Two depth cameras look out of the front of an indoor robot, and a cover must close them in and blend into the painted plastic fascia behind (1,000 a year). From the middle of the fascia's top edge, below which the fascia slopes forward at 8° from upright, the upper camera's glass is centred 35 mm down and 24 mm forward and faces 26° above level, and the lower one's is 93 mm down and 33 mm forward and faces 52° below level; each body is 90 × 25 mm, with glass 84 × 22 mm and lenses within 34 mm of its middle. Behind the cameras the fascia has an opening, 147 mm wide at that edge and 104 mm wide at its foot, 105 mm lower. A laser scanner looks out just above that edge, on a shelf that starts 5 mm behind it with its underside 2 mm higher, so nothing may rise past the edge, and the cover carries no load beyond knocks and wiping.

Each camera needs a flat face square to its view, so the pod is a faceted shell: one face tilted 26° up, one 52° down, and a sloping cheek on each side. It is open at the back, and rises no higher than the fascia's top edge, so it stays out of the scanner's view. Without a roof, a gap about 7 mm deep and 170 mm wide would let dust and wiping water down onto the upper camera. The roof is 3 mm thick and falls 1° toward the front, so that the mould still opens. From it a tongue 140 mm wide runs 10 mm back through the fascia's opening, and ends 2 mm below the scanner's shelf, 5 mm behind the shelf's front edge.

ABS, 3 mm thick, takes paint and knocks, and it bonds well. Injection moulding forms the facets and windows in one shot, where a thermoformed shell would need both windows routed.

Its facets slope away from the front, so the mould opens straight forward. The windows are cut along that same line and need no slides. Seen from the front they are 82 mm wide, and 22 and 13 mm high; along their tilted faces that is about 24 and 22 mm. The lenses stay inside.

A rim 0.8 mm high surrounds the upper window.

CAD program (build123d, mm):

```python
"""Camera pod.

x runs across, y rearward, z up; the middle of the fascia's top edge is at x = 0, y = 87, z = 862.
"""

import math
from functools import cache
from build123d import *

X = Vector(1, 0, 0)
Y = Vector(0, 1, 0)
Z = Vector(0, 0, 1)
ADD, CUT, KEEP = Mode.ADD, Mode.SUBTRACT, Mode.INTERSECT
SIDES = (1, -1)
WALL = 3
WAIST_Z = 862
FRONT_Y = 22
BROW = (158, 87, WAIST_Z)
WAIST = (58, FRONT_Y, 415)
POD_TOP, POD_KNEE, POD_FOOT = (88, 77, WAIST_Z), (53, 36, 778), (59, 71, 751)


def frame(at, axis, x=None):
    """A plane at a point, with its normal along axis."""
    axis = Vector(axis).normalized()
    x = Vector(x) if x is not None else X if abs(axis.X) < 0.7 else Y
    return Plane(Vector(at), x_dir=(x - axis * x.dot(axis)).normalized(), z_dir=axis)


def across(y):
    """Sketch in x, z at y; it extrudes forward."""
    return Plane.XZ.offset(-y)


def flip(p, side=-1):
    p = Vector(p)
    return Vector(side * p.X, p.Y, p.Z)


def oval(length, width, at=(0, 0), turn=0):
    with BuildSketch(mode=Mode.PRIVATE) as sketch:
        with Locations(at):
            SlotOverall(length, width, rotation=turn) if length > width else Circle(width / 2)
    return sketch.sketch


def pad(plane, sketch, depth, mode=ADD, taper=0):
    """Extrudes a sketch from a plane; with taper it narrows as it goes."""
    return extrude(plane * sketch, abs(depth), dir=plane.z_dir * math.copysign(1, depth), taper=taper, mode=mode)


def facet(a, b, c, out):
    a = Vector(a)
    normal = (Vector(b) - a).cross(Vector(c) - a)
    return frame(a, normal if normal.dot(Vector(out)) > 0 else -normal)


def slope(a, b, out):
    """A facet that runs straight across, through two points y, z."""
    return facet((0, *a), (0, *b), (1, *a), out)


def pair(*planes):
    return [frame(flip(p.origin, side), flip(p.z_dir, side)) for p in planes for side in SIDES]


def reverse(*planes):
    return [frame(p.origin, -p.z_dir) for p in planes]


def meet(plane, point, way):
    """Where the line from a point meets a plane."""
    point, way = Vector(point), Vector(way)
    return point + way * ((plane.origin - point).dot(plane.z_dir) / way.dot(plane.z_dir))


def faceted(planes, inset=0):
    """All that lies behind the planes, each moved in by inset."""
    with BuildPart(mode=Mode.PRIVATE) as body:
        with Locations((0, 400, 550)):
            Box(1800, 2200, 2200)
        for plane in planes:
            split(bisect_by=plane.offset(-inset), keep=Keep.BOTTOM)
    return body.part


FRONT_UPPER = slope(BROW[1:], WAIST[1:], -Y)
POD_FRONT, POD_UNDER = slope(POD_TOP[1:], POD_KNEE[1:], -Y), slope(POD_KNEE[1:], POD_FOOT[1:], -Y)
TONGUE_HALF, TONGUE_END = 70, BROW[1] + 10  # the roof's tongue ends under the scanner's shelf
POD_ROOF = slope((TONGUE_END, WAIST_Z), (TONGUE_END - 57, WAIST_Z - 1), Z)  # falls 1° toward the front, as draft


def on_plane(plane, x, z):
    return frame(meet(plane, (x, 0, z), Y), plane.z_dir)


CAMERA_SEATS = [on_plane(POD_FRONT, 0, 828), on_plane(POD_UNDER, 0, 766)]


@cache
def pod_form(inset):
    return faceted([POD_FRONT, POD_UNDER, POD_ROOF, *pair(facet(POD_TOP, POD_KNEE, POD_FOOT, X))], inset)


def pod_windows():
    return [pad(across(30), oval(83, height, (0, camera.origin.Z)), -50, Mode.PRIVATE, taper=1) for camera, height in zip(CAMERA_SEATS, (23, 14))]


@cache
def make_camera_pod():
    with BuildPart() as pod:
        add(pod_form(0))
        add(pod_form(WALL), mode=CUT)
        add(faceted(reverse(FRONT_UPPER)), mode=KEEP)
        tongue_sides = pair(frame((TONGUE_HALF, BROW[1], 0), (57, 1, 0)))  # with 1° of draft
        add(faceted([POD_ROOF, *reverse(POD_ROOF.offset(-WALL)), frame((0, TONGUE_END, 0), Y), frame((0, BROW[1] - 5, 0), -Y), *tongue_sides]))
        rim = pad(across(80), oval(92, 32, (0, CAMERA_SEATS[0].origin.Z)), 50, Mode.PRIVATE, taper=2)  # round the upper camera
        add((rim & pod_form(-0.8)) - pod_form(1))
        add(pod_windows(), mode=CUT)
    return pod.part


result = make_camera_pod()
```
